- 200 a year.
- Datum: the front face and centre of a ball block on a vertical rail. Left and right are as seen from behind. The block is 32 mm wide, with four M3 threads, 25 mm apart across and 20 mm in height.
- The part carries a screwdriver's bracket. The bracket's top is 54 mm below the centre; it takes M4 screws 28.5 and 37.5 mm to the right and 3 mm dowels at 22.5 and 43.5 mm, all 5 mm forward.
- A nozzle carrier, 18 mm each side of centre and rounded 4 mm at its upper corners, runs below on its own ball block on the same rail. It hangs from a 4 mm shoulder screw on the centre line, 5 mm forward. Its top rests 34 mm below the centre, and it must stop after rising 8 mm. A 6 mm spring, 16 mm long at rest, presses it down.
- The bit has 0.25 mm of play all round in the carrier's bore, 85 mm below the bracket.
- Driving puts 38 N on the bit, 29 mm forward and 42 mm to the right of where it is applied. If the machine's lift stalls on an obstacle, this rises to 640 N.
- Switches behind, 23 to 31 mm to the right of centre, pass 0.8 mm from the block-face plane.

Bracket and nozzle carrier both need the space below the block, so the post goes round the carrier. An arm lies on the ball block, and a leg 28 mm wide runs down beside it, 1 mm clear. Both are 10 mm thick, milled from 6061-T6.

The arm's underside is 26 mm below the centre, exactly where the carrier must stop. A vertical hole of 4.5 mm lets the shoulder screw through with play, as the rail guides the carrier, and an 8 mm deep pocket below holds the spring's upper half, which gives it 16 mm.

The bit's play sets the stiffness. 38 N x 29 mm bends the leg by about 0.0003 rad, some 0.03 mm at the bore 85 mm lower. At 640 N the leg sees 640 x 29 / 467 + 640 x 42 / 1,307 = 60 MPa, and springs back.

A lip 3 mm deep bears on the block's side to place the post sideways. Four sunk M3 screws hold it. In the foot, two M4 threads lie between two dowel holes 21 mm apart, so the bracket returns to its place after service. The leg's flat back passes the switches without touching, and the lip stays 5 mm to their left.

The model, in build123d:

```python
"""Driver post. Hangs the bracket from the ball block; the nozzle carrier hangs from its arm by the shoulder screw.
The brief's datum lies at (-16, 17, 112), with x to the back, y to the right and z up."""

from collections import namedtuple
from build123d import *

Guide = namedtuple("Guide", "name width height pitch rail_screw sink length wide high clear across along block_screw thread")
MG15 = Guide("MGN15C", 15, 10, 40, 3, 4.5, 42, 32, 16, 4, 25, 20, 3, 4)
HEAD_RAIL_Y = 17
SLEEVE = 8
DRIVER_BLOCK_Z = 112
BRACKET_Z = (46, 58)
POST_Y, POST_Z = (36, 64), (86, 128)
LEG_T = 10
LEG_HALF = 18
SLEEVE_SPRING = dict(wire=0.5, outer=6, active_coils=8, free_length=20, fitted_length=16)
PITCH = {3: 0.5, 4: 0.7, 5: 0.8, 6: 1, 8: 1.25}
CLEAR = {3: 3.4, 4: 4.5, 5: 5.5, 6: 6.6, 8: 9}
SINK = {3: 6.5, 4: 8, 5: 9.5, 6: 11}
DEEP = {3: 3.3, 4: 4.4, 5: 5.2}
SLIP = 0.03
REAM_LEAD = 0.3
X = Vector(1, 0, 0)
Z = Vector(0, 0, 1)
CUT = Mode.SUBTRACT
HANGING = (Align.CENTER, Align.CENTER, Align.MAX)
BOTH = (-1, 1)


def seat(at, normal=Z, along=None):
    """The place at a point of a face, with z along the face's outward normal."""
    return Plane(origin=at, z_dir=normal, x_dir=along).location


def span(half, middle=0):
    return middle - half, middle + half


def slab(x, y, z, mode=Mode.ADD, r=0, about=Axis.Z):
    """A block between limits, with its edges along one axis rounded."""
    body = Solid.make_box(*(max(v) - min(v) for v in (x, y, z)), Plane((min(x), min(y), min(z))))
    add(body.fillet(r, body.edges().filter_by(about)) if r else body, mode=mode)


def drill(spots, normal, d, depth):
    with Locations(*[seat(p, normal) for p in spots]):
        Cylinder(d / 2, depth, align=HANGING, mode=CUT)


def tap(spots, normal, size, depth, through=False):
    """A tapped hole; a blind one has its core drilled two pitches further."""
    drill(spots, normal, size, depth)
    if not through:
        drill(spots, normal, size - PITCH[size], depth + 2 * PITCH[size])


def counterbore(spots, normal, size, thickness, depth=None):
    drill(spots, normal, CLEAR[size], thickness)
    drill(spots, normal, SINK[size], depth or DEEP[size])


def bore(spots, normal, d, depth, lead=0.5):
    """A seat with a lead-in."""
    drill(spots, normal, d, depth)
    with Locations(*[seat(p, normal) for p in spots]):
        Cone(d / 2 - 0.5, d / 2 + lead, lead + 0.5, align=HANGING, mode=CUT)


def ream(spots, normal, d, depth):
    bore(spots, normal, d, depth, REAM_LEAD)


def outline(points, r=0, corners=None):
    """A polygon, with all its corners or those listed by number rounded."""
    with BuildSketch() as sketch:
        add(Face(Wire.make_polygon(points)))
        for k in (range(len(points)) if corners is None else corners) if r else ():
            fillet(sketch.vertices().sort_by_distance(points[k])[0], r)
    return sketch.sketch


def along_x(sketch, x, mode=Mode.ADD):
    extrude(Plane.YZ.offset(x[0]) * sketch, x[1] - x[0], dir=X, mode=mode)


def level(spots, z):
    return [(x, y, z) for x, y, *_ in spots]


def block_holes(guide, x, y):
    return sorted({(x + s * guide.along / 2, y + t * guide.across / 2) for s in BOTH for t in BOTH})


def on_face(spots, x):
    return [(x, y, z) for y, z in spots]


BLOCK_FACE = -MG15.high
LEG_X, LEG_Y = (BLOCK_FACE - LEG_T, BLOCK_FACE), span(LEG_HALF, HEAD_RAIL_Y)
TIE_AT = (sum(LEG_X) / 2, HEAD_RAIL_Y)
POST_SCREWS, POST_DOWELS = ([(sum(LEG_X) / 2, y) for y in span(half, sum(POST_Y) / 2)] for half in (4.5, 10.5))


def head_block_screws(z):
    return [(b, a) for a, b in block_holes(MG15, z, HEAD_RAIL_Y)]


def block_seat(z):
    """Four screws, and a lip that bears on the ball block's right side."""
    side = HEAD_RAIL_Y + MG15.wide / 2
    slab((BLOCK_FACE, BLOCK_FACE + 3), (side, LEG_Y[1]), span(12, z))
    counterbore(on_face(head_block_screws(z), LEG_X[0]), -X, 3, LEG_T)


(near, far), (low, top), foot = POST_Y, POST_Z, BRACKET_Z[1]
with BuildPart() as part:
    along_x(outline([(near, foot), (far, foot), (far, top), (LEG_Y[0], top), (LEG_Y[0], low), (near, low)], 3, (2, 3, 4, 5)), LEG_X)
    block_seat(DRIVER_BLOCK_Z)
    tap(level(POST_SCREWS, foot), -Z, 4, 10)
    ream(level(POST_DOWELS, foot), -Z, 3 + SLIP, 6)
    drill([(*TIE_AT, top)], Z, CLEAR[4], top - low)
    drill([(*TIE_AT, low)], -Z, 6.5, SLEEVE_SPRING["fitted_length"] - SLEEVE)

result = part.part
```
